On the end of a toothed pulley this piece does two jobs: it holds the pulley on its shaft, and it stops the belt from walking off. The pulley is Ø46.6 over its teeth with a Ø14 bore, its belt's back runs at Ø49.6, and the shaft ends 0.5 mm inside the pulley's face; one M5 cap screw with an 8.5 mm head pulls the piece against that face with about 3 kN. The drive turns at up to 6,000 rpm indoors under a cover, and the yearly need is 4,000.

Because the shaft stops short, the screw's pull has to cross the open bore in bending. That sets the thickness. Between the head's mean contact radius of 3.4 mm and the bore's edge at 7, 3 kN gives 3,000 × 3.6 / π = 3.4 N m across a diameter. At 3 mm thick the section averages 49 MPa, with a higher stress close round the hole. At 1 mm it would be nine times that, beyond the yield of S235.

The Ø52 outside stands 1.2 mm above the belt's back all round, enough to guide its edge. The hole is Ø5.2, closer than a normal clearance hole, so the disc runs nearly true.

A flat disc with one hole needs only laser cutting and deburring, with no tool to pay for. Zinc plating protects it.

CAD program (build123d, mm):

```python
"""Arm flange washer."""

import math
from typing import NamedTuple
from build123d import *

class Groove(NamedTuple):
    """An HTD groove after ISO 13050: a round root, flanks that open by the flare, and a radius at each tip. cord: the pitch line's height."""
    pitch: float
    cord: float
    root: float
    deep: float
    tip: float
    flare: float


class Pulley(NamedTuple):
    """A toothed pulley. Its flange lies at z = step, its teeth run from there to z = length."""
    groove: Groove
    teeth: int
    step: float
    flange: float
    length: float

    @property
    def outside(self):
        return round(self.groove.pitch * self.teeth / math.pi - 2 * self.groove.cord, 2)

    @property
    def rim(self):
        return round(self.outside + self.groove.pitch)


H5M = Groove(5, 0.57, 1.62, 2.2, 0.48, 8)
PULLEY_30 = Pulley(H5M, 30, 0, 2, 13.5)
PLANES = {"X": Plane.YZ, "Y": Plane.XZ, "Z": Plane.XY}  # sketches across X are (y, z), across Y (x, z), across Z (x, y)


def sign(way):
    return -1 if way[0] == "-" else 1


def unit(way):
    return Vector(*(sign(way) * (way[-1] == axis) for axis in "XYZ"))


def level(axis, at):
    return PLANES[axis[-1]].offset(-at if axis[-1] == "Y" else at)


def polar(radius, angle, centre=(0, 0)):
    return (centre[0] + radius * math.cos(math.radians(angle)), centre[1] + radius * math.sin(math.radians(angle)))


def disc(diameter, centre=(0, 0)):
    return [(*centre[:2], diameter / 2)]


def bends(circles, inset=0):
    """Each circle of an outline with the angle at which the tangent from the one before touches it, and the sweep to where the tangent to the next leaves it."""
    leaves = [math.degrees(math.atan2(b[1] - a[1], b[0] - a[0]) - math.acos((a[2] - b[2]) / math.dist(a[:2], b[:2])))
              for a, b in zip(circles, circles[1:] + circles[:1])]
    sweeps = [(out - come) % 360 - 360 * (c[2] < 0) for c, come, out in zip(circles, leaves[-1:] + leaves, leaves)]
    return [(c[:2], c[2] - inset, out - sweep, sweep) for c, out, sweep in zip(circles, leaves, sweeps)]


def outline(circles, inset=0):
    """The face inside arcs and tangents drawn anticlockwise round the circles (u, v, r)."""
    if len(circles) == 1:
        return Face(Wire.make_circle(circles[0][2] - inset, Plane(circles[0][:2])))
    arcs = [[polar(r, first + sweep * part, centre) for part in (0, 0.5, 1)] for centre, r, first, sweep in bends(circles, inset)]
    return Face(Wire([edge for arc, after in zip(arcs, arcs[1:] + arcs[:1])
                      for edge in (Edge.make_three_point_arc(*arc), Edge.make_line(arc[2], after[0]))]))


def pad(axis, circles, start, end, draft=0, inset=0, mode=Mode.ADD):
    """Extrudes an outline between two levels; draft narrows it toward the end."""
    face = level(axis, start) * outline(circles, inset)
    if draft:
        loft([face, level(axis, end) * outline(circles, inset + abs(end - start) * math.tan(math.radians(draft)))], ruled=True, mode=mode)
    else:
        extrude(face, abs(end - start), unit(axis[-1]) * math.copysign(1, end - start), mode=mode)


def blank(circles, thick, windows=()):
    pad("Z", circles, 0, thick)
    for window in windows:
        pad("Z", window, 0, thick, mode=Mode.SUBTRACT)


WASHER_THICK = {5: 3, 3: 1}  # by the end screw, whose pull the washer carries across the pulley's bore

with BuildPart() as washer:
    blank(disc(PULLEY_30.rim), WASHER_THICK[5], [disc(5.2)])

result = washer.part
```
